The pack of a saucer-shaped toy robot goes in from below. This part closes the bay and carries the pack. Heights z are from the floor; x runs outward from the robot's axis along the bay, y across it.

- Opening at the skin: x 34.9 to 69.7, y ±21.5, corners of 2.2.
- The surrounding skin is a surface of revolution: z 9.3 at radius 35, 9.8 at 46, 10.9 at 55, 12.6 at 63, 15.4 at 70, 18.8 at 74.5.
- Pack: 25 × 37 × 13.4 mm, pressed down by foam. Its underside starts at x 43.7, z 11.6 and rises outward at 13°.
- Screw boss: x 38.4, y 18.1, face at z 14, for a 2.2 mm screw.
- Beyond the outer edge, a slot 10.4 wide runs behind 1.1 mm of skin to x 71.7.
- Ledges at the other three corners can take a thumb's push, which must not reach the cells.
- Opens only with a tool; 20,000 a year.

The outside has to continue a curved skin while the pack needs a flat seat, so the door is curved below and flat above. It is moulded in ABS.

The flat bed follows the pack's 13° slope. Between bed and skin the plastic grows to about 3.4 mm, and I accept the risk of a faint sink mark there. Elsewhere the wall is 1.6 mm. A low curb at the inner end and two at the sides, 0.3 mm clear of the pack, keep it from sliding.

A tongue 10 mm wide and 1.2 mm thick reaches 1.4 mm behind the skin at the outer edge. One screw at the opposite end then shuts the door, and a tool is needed to open it. The screw's head sinks in a 4.6 mm counterbore.

The edge is 0.2 mm smaller than the opening all round. The bed runs out to the side walls, so the outer corners meet the ledges before a push squeezes the pack.

The model, in CadQuery:

```python
"""Battery door."""

import math
import cadquery as cq

FINE_DRAFT = 0.6  # ribs, bosses and bores
PLAY = 0.2  # between moulded pieces
AXLE = 28
RIM_R, RIM_H = 77.8, 5
SKIN = [(RIM_R, RIM_H), (74.5, 9.2), (70, 12.6), (63, 15.4), (55, 17.1), (46, 18.2)]
LOWER_SKIN = SKIN + [(35, 18.7)]
DOCK_R = 33
DOCK_Z = 7.5
RIB = 1.2
SCREW_HOLE = 2.4
COUNTERBORE = 4.6
BAY_IN = 35.2
BAY_OUT = 69.5
BAY_W = 42.5
BAY_TOP = 33
BAY_CORNER = 2
BATTERY_L, BATTERY_W = 25, 37
BED_X, BED_Z, BED_TILT, CURB_H = 43.7, 11.6, 13, 2.5  # the pack lies on the door's flat bed, which follows the skin's slope
DOOR_WALL, DOOR_SCREW_AT, DOOR_SEAT, DOOR_TONGUE, TONGUE_SEAT = 1.6, (38.4, 18.1), 14, 10, 1.1


def lean(height, angle=FINE_DRAFT):
    return abs(height) * math.tan(math.radians(angle))


def post(d, root, tip):
    """A round boss or cored hole at the door's screw, d across at its tip and wider by the draft at its root."""
    cone = cq.Solid.makeCone(d / 2 + lean(tip - root), d / 2, tip - root, cq.Vector(*DOOR_SCREW_AT, root))
    return cq.Workplane(obj=cone)


def tapered(x, y, length, width, root, tip, corner=0, draft=FINE_DRAFT):
    """A rib or pocket between two heights, length by width at its tip and larger by the draft at its root."""
    ends = []
    for z, more in ((root, lean(tip - root, draft)), (tip, 0)):
        end = cq.Sketch().rect(length + 2 * more, width + 2 * more)
        if corner:
            end = end.vertices().fillet(corner + more).reset()
        ends.append(end.moved(cq.Location(cq.Vector(x, y, z))))
    return cq.Workplane("XY").placeSketch(*ends).loft(ruled=True)


def skin(depth=0.0):
    """The curve of the lower shell from the rim inward, a depth below its outside."""
    along = [0.0]
    for start, end in zip(LOWER_SKIN, LOWER_SKIN[1:]):
        along.append(along[-1] + math.dist(start, end))
    curve = cq.Edge.makeSpline([cq.Vector(r, h, 0) for r, h in LOWER_SKIN], parameters=along)
    ways = [curve.tangentAt(u, mode="parameter") for u in along]
    return [(r - depth * way.y, AXLE - (h + depth * way.x)) for (r, h), way in zip(LOWER_SKIN, ways)]


def layer(outside, inside):
    """The full ring of the shell between two depths below its outside."""
    outer, inner = skin(outside), skin(inside)
    return (
        cq.Workplane("XZ")
        .spline(outer)
        .lineTo(*inner[-1])
        .spline(inner[-2::-1], includeCurrent=True)
        .close()
        .revolve(360, (0, 0), (0, 1))
    )


def under_skin(depth):
    """All that lies between a plane 10 beyond the axles' and a depth below the skin."""
    curve = skin(depth)
    back = AXLE + 10
    return (
        cq.Workplane("XZ")
        .moveTo(0, back)
        .lineTo(curve[0][0], back)
        .lineTo(*curve[0])
        .spline(curve[1:], includeCurrent=True)
        .lineTo(DOCK_R - depth, DOCK_Z + depth)
        .lineTo(0, DOCK_Z + depth)
        .close()
        .revolve(360, (0, 0), (0, 1))
    )


battery_bay = tapered(
    (BAY_IN + BAY_OUT) / 2, 0, BAY_OUT - BAY_IN - 2 * PLAY, BAY_W - 2 * PLAY, DOCK_Z, BAY_TOP - PLAY + 1, BAY_CORNER - PLAY
)

fittings = (
    cq.Workplane("XY")
    .box(BATTERY_L + 6, BAY_W + 2, 8, centered=(True, True, False))
    .translate((BED_X + BATTERY_L / 2, 0, BED_Z - 8))
    .rotate((BED_X, 0, BED_Z), (BED_X, 1, BED_Z), -BED_TILT)
)
curb = BED_Z + CURB_H
fittings = fittings.union(tapered(BED_X - 0.9 - RIB / 2, 0, RIB, BATTERY_W - 12, DOCK_Z, curb))
for way in (1, -1):
    fittings = fittings.union(
        tapered(BED_X + BATTERY_L - 7.5, way * (BATTERY_W / 2 + 0.3 + RIB / 2), 8, RIB, DOCK_Z, curb + lean(BATTERY_L - 5, BED_TILT))
    )
fittings = fittings.union(post(COUNTERBORE + 2.4, DOCK_Z, DOOR_SEAT)).intersect(under_skin(1))

tongue = layer(TONGUE_SEAT + 0.1, TONGUE_SEAT + 1.3).intersect(
    tapered(BAY_OUT, 0, 3.2, DOOR_TONGUE, AXLE, DOCK_Z, draft=0)
)

screw_hole = (
    cq.Workplane("XY", origin=(*DOOR_SCREW_AT, DOCK_Z))
    .circle(SCREW_HOLE / 2)
    .extrude(DOOR_SEAT - DOCK_Z)
)

door = (
    layer(0, DOOR_WALL)
    .union(fittings)
    .intersect(battery_bay)
    .union(tongue)
    .cut(post(COUNTERBORE, DOCK_Z, DOOR_SEAT - DOOR_WALL))
    .cut(screw_hole)
)

result = door
```
